This part covers the scrubbing roller of a cleaning robot and is the backbone of the deck that carries it. The roller is 90 mm in diameter and 400 mm long; positions are from the middle of its axis. End plates close its ends, with inner faces 404 mm apart. Two lugs, ±53 to ±56 mm from the middle, join at the front and hang the whole deck. Springs press down 2 mm ahead of the axis at ±125 mm, with up to 63 N each. A debris tray lies 48 to 122 mm ahead, its rim 1.5 mm below the axis, and needs a roof. Water drips from a 12 mm pipe 30 mm behind and 62 mm above, at twelve points 32 mm apart; two clips hold the pipe at ±96 mm. The tyres begin 65 mm behind. Detergent and grit wet it daily. Yearly need: 1,000.

Detergent and grit would soon wear through a coating, so the hood is stainless steel 304, laser cut from 2 mm sheet and bent three times. It is pickled after the end plates and lugs are welded on.

The top lies 6 mm above the bristles, and the front and rear walls 5 mm from them. The front wall turns forward at the bottom and runs on as the tray's roof, 0.5 mm above its rim, so no separate cover is needed. The rear wall ends 52 mm behind the axis, 13 mm ahead of the tyres.

Each spring presses 69 mm outside the nearest lug: 63 N × 0.069 m = 4.3 N m. The 54 mm front wall, where the lugs join, would carry that alone at about 4.5 MPa.

Twelve 8 mm windows let the drops through to the roller. The pipe clips sit in slots of 7.5 by 4.5 mm, so they can be set along the pipe, and two 5 mm holes take studs for the spring seats.

The model, in build123d:

```python
"""Hood. Its front wall runs on forward as the roof of the debris tray.

The origin lies on the floor, 148 mm behind the middle of the roller's axis and 45 mm below it; -y points forward and z up.
"""

import math
from build123d import *

SHEET = 2
ROLLER_Y = -148
HOOD_HALF = 202
HOOD_W = 104
HOOD_Z = (20, 98)
ROOF_Z = 44
TRAY_Y = (-270, -196)
BRUSH_SPRING_AT = (125, -150)
BAR_Y = ROLLER_Y + 30
BAR_CLIP_X = 96
BAR_CLIP_SLOT = (7.5, 4.5)  # the clips can be set along the bar
DRIP_PITCH = 32
DRIP_COUNT = 12
DRIP_WINDOW = 8


def tan(degrees):
    return math.tan(math.radians(degrees))


def level(z):
    """A sketch plane at height z: x across, y along."""
    return Plane.XY.offset(z)


def mid(pair):
    return (pair[0] + pair[1]) / 2


def span(pair):
    return abs(pair[1] - pair[0])


def oblong(u, v, corner=0.0, grow=0.0):
    """A rectangle between the limits u and v, grown all round."""
    with BuildSketch() as sketch:
        with Locations((mid(u), mid(v))):
            Rectangle(span(u) + 2 * grow, span(v) + 2 * grow)
        if corner:
            fillet(sketch.vertices(), corner + grow)
    return sketch.sketch.face()


def about(centre, size):
    return centre - size / 2, centre + size / 2


def rod(start, way, d, length, draft=0.0):
    """A round bar from start; with draft it narrows along its way."""
    plane = Plane(start, z_dir=way)
    return Solid.make_cone(d / 2, d / 2 - length * tan(draft), length, plane) if draft else Solid.make_cylinder(d / 2, length, plane)


DOWN = (0, 0, -1)
FORE = (0, -1, 0)
AFT = (0, 1, 0)
SIDES = (1, -1)


def holes(plane, spots, d, depth):
    """Cuts round holes from a plane into the piece being built; the sign of depth gives the side."""
    add([rod(plane.from_local_coords(tuple(spot)), plane.z_dir * math.copysign(1, depth), d, abs(depth)) for spot in spots], mode=Mode.SUBTRACT)


def fold(corner, out, up, length, t, leg=0.0):
    """A square bend of inner radius t. Its outer faces meet in a line through corner; the sheet runs out, then up as far as leg."""
    plane = Plane(corner, x_dir=out, z_dir=Vector(out).cross(Vector(up)))
    with BuildPart() as part:
        with BuildSketch(plane):
            with Locations((-2 * t, 2 * t)):
                Circle(2 * t)
                Circle(t, mode=Mode.SUBTRACT)
            add(oblong((-2 * t, 0), (0, 2 * t)), mode=Mode.INTERSECT)
            if leg:
                add(oblong((-t, 0), (2 * t, leg)))
        extrude(amount=length / 2, both=True)
    return part.part


def both(spots):
    """Places on both sides of the middle plane."""
    return [(side * spot[0], *spot[1:]) for side in SIDES for spot in spots]


BAR_CLIPS, DRIP_X = both([(BAR_CLIP_X, BAR_Y)]), [(k - (DRIP_COUNT - 1) / 2) * DRIP_PITCH for k in range(DRIP_COUNT)]
HOOD_Y = about(ROLLER_Y, HOOD_W)

(low, top), (front, rear) = HOOD_Z, HOOD_Y
with BuildPart() as hood:
    extrude(level(top) * oblong(about(0, 2 * HOOD_HALF), about(ROLLER_Y, HOOD_W - 4 * SHEET)), -SHEET)
    add(fold((0, rear, top), AFT, DOWN, 2 * HOOD_HALF, SHEET, top - low))
    add(fold((0, front, top), FORE, DOWN, 2 * HOOD_HALF, SHEET, top - ROOF_Z - 2 * SHEET))
    add(fold((0, front + SHEET, ROOF_Z), DOWN, FORE, 2 * HOOD_HALF, SHEET, front + SHEET - TRAY_Y[0]))
    holes(level(top), [(x, BAR_Y) for x in DRIP_X], DRIP_WINDOW, -SHEET)
    with BuildSketch(level(top)), Locations(*BAR_CLIPS):
        SlotOverall(*BAR_CLIP_SLOT)
    extrude(amount=-SHEET, mode=Mode.SUBTRACT)
    holes(level(top), both([BRUSH_SPRING_AT]), 5, -SHEET)

result = hood.part
```
